An extruded aluminium drawer handle is sawn off at both ends, and the cut edges would catch hands and sleeves. This part covers the left end; 50,000 a year.

The handle's end is a D in outline: 25 mm high, flat back against the drawer front, curved nose 26 mm out. Within that outline it is a hood with a 2 mm wall, open below and behind for the fingers, with lands 6 mm thick round the ports. Two 3 mm round ports run into it. Measured from the flat back and from mid-height, one is 3 mm out and 2.5 mm up, the other 21 mm out and 8.5 mm up. Each has a 1.5 mm slit along one side.

The cap must go on by hand or with a light press, without glue, and stay on when brushed or knocked. It sees oil, damp and unheated rooms. Nothing stands beside it for 70 mm.

It has to grip two ports without glue, so I give it two pegs, 7 mm long. They are hexagonal, 3.3 mm over the corners but under 2.9 mm across the flats. Only the corners crush in the 3 mm ports, which keeps the pressing force low and forgives some scatter. Chamfered tips find the holes. Two pegs also stop the cap turning.

The outline follows the handle's D and is 6 mm thick, with a 2.5 mm radius round the outer edge where hands pass. The back edge stays sharp against the drawer front.

A solid 6 mm block would sink as it cooled. The cap is a shell instead, cored from the handle side to a 2 mm wall, with each peg on its own boss.

The handle is open below, so fingers can reach into that hollow, and there the cap leaves sawn edges bare: the lands are 6 mm thick, the cap's rim only 2 mm, and about 1 mm of land shows round the boss nearer the drawer front. The cap alone doesn't guard these edges, so I ask the handle's designer to have the sawn ends deburred all round, by about 0.3 mm, before the caps go on. That still leaves the cap's rim 1.4 mm of the handle's 2 mm wall to sit on, so the cap needs no change.

Black ABS, injection moulded. Everything draws along the pegs' axis, with 1 degree of draft on the outline, so the mould needs no slide.

The model, in FreeCAD:

```python
"""Left cap."""

import math

import FreeCAD as App
import Part
from FreeCAD import Vector

PULL_H = 25
PULL_REACH = 26
PULL_BULGE = 3
PULL_R = 3
LAND_T = 6
PORT_D = 3
PORTS = [(-LAND_T / 2, 2.5), (-21, 8.5)]
CAP_T, CAP_R = 6, 2.5
CAP_WALL, PEG_L, DRAFT = 2, 7, 1
PEG_D = PORT_D + 0.3  # over the corners of a hexagon, which crush in the port


def pull_outline(inset=0, z=0):
    """The D shape of pull and caps; its flat back lies on the drawer front."""
    top = PULL_H / 2
    nose_r = (top**2 + PULL_BULGE**2) / (2 * PULL_BULGE)
    nose_x = nose_r - PULL_REACH
    corner_y = top - PULL_R
    corner_x = nose_x - math.sqrt((nose_r - PULL_R) ** 2 - corner_y**2)
    r = PULL_R - inset

    # the rounded corners run from the straight sides to the nose arc
    start = math.pi / 2
    end = math.atan2(corner_y, nose_x - corner_x)
    upper, lower = [
        [
            Vector(corner_x - r * math.cos(a), side * (corner_y + r * math.sin(a)), z)
            for a in (start, (start + end) / 2, end)
        ]
        for side in (1, -1)
    ]
    back_low = Vector(-inset, inset - top, z)
    back_high = Vector(-inset, top - inset, z)
    nose = Vector(inset - PULL_REACH, 0, z)
    curves = [
        Part.LineSegment(back_low, back_high),
        Part.LineSegment(back_high, upper[0]),
        Part.Arc(*upper),
        Part.Arc(upper[2], nose, lower[2]),
        Part.Arc(lower[2], lower[1], lower[0]),
        Part.LineSegment(lower[0], back_low),
    ]
    return [curve.toShape() for curve in curves]


def hexagon(x, y, z, radius):
    """The edges of a hexagon with two corners along X."""
    points = [
        Vector(
            x + radius * math.cos(math.radians(60 * i)),
            y + radius * math.sin(math.radians(60 * i)),
            z,
        )
        for i in range(6)
    ]
    return [
        Part.LineSegment(points[i], points[(i + 1) % 6]).toShape() for i in range(6)
    ]


def drafted_solid(base, end):
    """A solid with flat and conical sides between two outlines of like edges."""
    faces = [Part.Face(Part.Wire(base)), Part.Face(Part.Wire(end))]
    for e1, e2 in zip(base, end):
        a, b = e1.valueAt(e1.FirstParameter), e1.valueAt(e1.LastParameter)
        c, d = e2.valueAt(e2.FirstParameter), e2.valueAt(e2.LastParameter)
        if isinstance(e1.Curve, Part.Circle):
            angle = math.degrees(e1.LastParameter - e1.FirstParameter)
            slant = Part.LineSegment(a, c).toShape()
            faces.append(slant.revolve(e1.Curve.Center, e1.Curve.Axis, angle))
        else:
            faces.append(Part.Face(Part.makePolygon([a, b, d, c, a])))
    shell = Part.Shell(faces)
    if shell.Volume < 0:
        shell.reverse()
    return Part.Solid(shell)


def edges_at(shape, z):
    """The edges that lie at height z."""
    return [e for e in shape.Edges if all(abs(v.Z - z) < 1e-4 for v in e.Vertexes)]


def make_right_cap():
    """A cored shell, open toward the pull at z = 0, with two pegs on bosses."""
    slope = math.tan(math.radians(DRAFT))
    depth = CAP_T - CAP_WALL
    core = drafted_solid(
        pull_outline(CAP_WALL), pull_outline(CAP_WALL + depth * slope, depth)
    )
    bosses = [
        Part.makeCone(PEG_D / 2 + 0.3, PEG_D / 2 + 0.4, depth, Vector(x, y, 0))
        for x, y in PORTS
    ]
    peg_inset = PEG_L * math.tan(math.radians(0.6 * DRAFT))
    tip_r = PEG_D / 2 - peg_inset / math.cos(math.radians(30))
    pegs = [
        drafted_solid(hexagon(x, y, 0, PEG_D / 2), hexagon(x, y, -PEG_L, tip_r))
        for x, y in PORTS
    ]

    cap = drafted_solid(pull_outline(), pull_outline(CAP_T * slope, CAP_T))
    # the edge along the flat back stays sharp
    rounded = [e for e in edges_at(cap, CAP_T) if e.CenterOfMass.x < -1]
    cap = cap.makeFillet(CAP_R, rounded)
    cap = cap.cut(core)
    cap = cap.makeFillet(CAP_WALL / 4, edges_at(cap, depth))
    cap = cap.multiFuse(bosses + pegs).removeSplitter()
    return cap.makeChamfer(PEG_D / 6, edges_at(cap, -PEG_L))


result = make_right_cap().mirror(Vector(0, 0, 0), Vector(0, 0, 1))
Part.show(result)
```
